Four of these, 200,000 a year in all, stand under a 3 kg bench tool whose arm is pressed down near its front end with 50 N, which puts about 30 N on each front one. Each fits at a 3.4 mm hole in a 0.8 mm steel bottom plate, with an M3 thread 7.5 mm deep directly above it and the tool's side 11 mm from the hole's centre. The plate is vented and needs at least 6 mm of air beneath it. The tool must not slide or scratch the bench.

Grip on the bench decides the material: natural rubber, compression-moulded. The foot is 18 mm across at the plate, which stays inside the tool's side, and 17 mm at the bench, so it leaves the mould easily. At 7 mm high it keeps the vents clear.

An M3 screw through the middle holds both the foot and the bottom plate. Its head must never reach the bench, so it sits with a 7 mm washer in a recess 8 mm wide and 4.5 mm deep. Head and washer take 2.9 mm of that, which leaves 1.6 mm before metal could touch. The washer spreads the clamping over the 2.5 mm web of rubber that remains, so the head doesn't pull through the 3.2 mm hole. The outer lower edge is rounded by 2.5 mm.

CAD program (CadQuery, mm):

```python
"""Foot."""

import cadquery as cq

RIM_Z = 7
FOOT_D = 18
FOOT_WEB = 2.5

corners = [(1.6, 0), (FOOT_D / 2, 0), (FOOT_D / 2 - 0.5, -RIM_Z), (4.2, -RIM_Z), (4, -FOOT_WEB), (1.6, -FOOT_WEB)]

result = (
    cq.Workplane("XZ")
    .polyline(corners)
    .close()
    .revolve(360, (0, 0, 0), (0, 1, 0))
    .faces("<Z")
    .edges(cq.selectors.RadiusNthSelector(-1))
    .fillet(2.5)
    .faces("<Z")
    .edges(cq.selectors.RadiusNthSelector(0))
    .fillet(0.5)
)
```
